This is the floor of a six-armed drone's body; 100 a year. Datum: body centre, x right, y back.

- Six arm sockets, every 60° from +x, stand on top. In each arm's own axes they have M5 screws at (133 and 163, ±14) and 4 mm dowels at (133 and 163, 0).
- Eight spacers stand on top at (±118.2, ±50 and ±90), with pilots 8 mm wide and 2 long. M5 screws through them hold four legs below.
- Lance block below: M4 at (±9, -127 and -75).
- Circuit board: M3 at (±55, ±32).
- Camera and lamp: M3 at (30, ±134 and ±148).
- Cable grommets for 30 mm holes: (0, 92) and (±75, -45).

Each arm loads the plate in its plane with up to 2.2 kN; each leg lands with 324 N upward. The cover leaves 164 mm from centre to the sides, 173 mm toward the arms. The underside gets wet.

The arms load the plate in its plane, and the legs push up where spacers stand behind it, so a flat sheet is enough. I take 6061-T6, 2.5 mm thick. That is more than the spacers' 2 mm pilots, which must not stand through. If friction under the screws failed, two dowels would bear on the sheet with 2,200 / (2 x 4 x 2.5) = 110 MPa, well under the yield of about 240.

The outline is a hexagon, 161 mm to its sides, with the corners cut square to the arms at 170 mm and rounded by 6 mm. It stays inside the cover all round.

The profile and clearance holes are laser cut. The twelve dowel holes need better places than that, so they are drilled in a jig, at 4.1 mm. The 0.1 mm of play lets all the sockets' dowels enter together. Pilot holes are 8.2 mm. Black anodising protects the sheet from wash water.

The part in FreeCAD (millimetres):

```python
"""Lower plate."""

import math
import FreeCAD as App
import Part
from FreeCAD import Vector

ARMS = range(6)
ARM_STEP = 60  # degrees between arms
ARM_Z = 600  # arm axes above the floor
CLEAR = {3: 3.4, 4: 4.5, 5: 5.5, 6: 6.6}  # ISO 273 medium
PLATE_T = 2.5
PLATE_APOTHEM = 161  # centre to the sides
PLATE_CORNER = 170  # centre to the corners, which are cut off
SOCKET_R = 128  # centre to the sockets' inner ends
SOCKET_H = 46  # across the flats, and between the plates
SOCKET_SCREWS = [(x, y) for x in (5, 35) for y in (-14, 14)]
SOCKET_DOWELS = [(-1, 5), (-1, 35), (1, 35)]  # lower or upper flat, and place along the socket
DOWEL = (4, 8)  # ISO 2338
DOWEL_PLAY = 0.1  # in the plates
DECK_Z = ARM_Z - SOCKET_H / 2
BELLY_Z = DECK_Z - PLATE_T
SPACER_PILOT = (8, 2)  # stands in the lower plate
GROMMETS = [(0, 92), (75, -45), (-75, -45)]  # battery leads, right pump, left pump
GROMMET_HOLE = 30
BOARD_SCREWS = [(x, y) for x in (-55, 55) for y in (-32, 32)]
CAMERA_AT = (30, -141)
LAMP_AT = (30, 141)
POD_SCREWS = (-7, 7)
SKID_X = 320
SKID_Z = 20
LEG_Y = 70
SPLAY = 20  # degrees
SIN = math.sin(math.radians(SPLAY))
COS = math.cos(math.radians(SPLAY))
HIP_S = (BELLY_Z - SKID_Z) / COS  # the leg sockets' seat under the lower plate
HIP_SCREW_Y = 20
HIP_X = SKID_X - HIP_S * SIN
HIP_SCREWS = [(x, y + d) for x in (HIP_X, -HIP_X) for y in (-LEG_Y, LEG_Y) for d in (-HIP_SCREW_Y, HIP_SCREW_Y)]
BLOCK_SCREWS = [(x, y) for x in (-9, 9) for y in (-127, -75)]


def turned_to(x, y, angle):
    return tuple(App.Rotation(Vector(0, 0, 1), angle).multVec(Vector(x, y, 0)))[:2]


def body_outline(apothem, corner):
    """A hexagon whose corners are cut off square to the arms."""
    half = (apothem - corner * math.cos(math.radians(ARM_STEP / 2))) / math.sin(math.radians(ARM_STEP / 2))
    return [turned_to(corner, side * half, ARM_STEP * k) for k in ARMS for side in (-1, 1)]


SOCKET_PATTERN = [turned_to(SOCKET_R + x, y, ARM_STEP * k) for k in ARMS for x, y in SOCKET_SCREWS]
POD_PATTERN = [(x, y + d) for x, y in (CAMERA_AT, LAMP_AT) for d in POD_SCREWS]
FLOOR_DOWELS = [turned_to(SOCKET_R + x, 0, ARM_STEP * k) for k in ARMS for flat, x in SOCKET_DOWELS if flat == -1]
patterns = [
    (SOCKET_PATTERN, CLEAR[5]),
    (HIP_SCREWS, SPACER_PILOT[0] + 0.2),
    (BLOCK_SCREWS, CLEAR[4]),
    (BOARD_SCREWS + POD_PATTERN, CLEAR[3]),
    (GROMMETS, GROMMET_HOLE),
    (FLOOR_DOWELS, DOWEL[0] + DOWEL_PLAY),
]

points = [Vector(x, y, 0) for x, y in body_outline(PLATE_APOTHEM, PLATE_CORNER)]
plate = Part.Face(Part.makePolygon(points + points[:1])).extrude(Vector(0, 0, PLATE_T))
plate = plate.makeFillet(6, [e for e in plate.Edges if e.BoundBox.ZLength > PLATE_T / 2])

holes = [Part.makeCylinder(d / 2, PLATE_T + 2, Vector(x, y, -1)) for places, d in patterns for x, y in places]
plate = plate.cut(holes)

result = plate
Part.show(result)
```
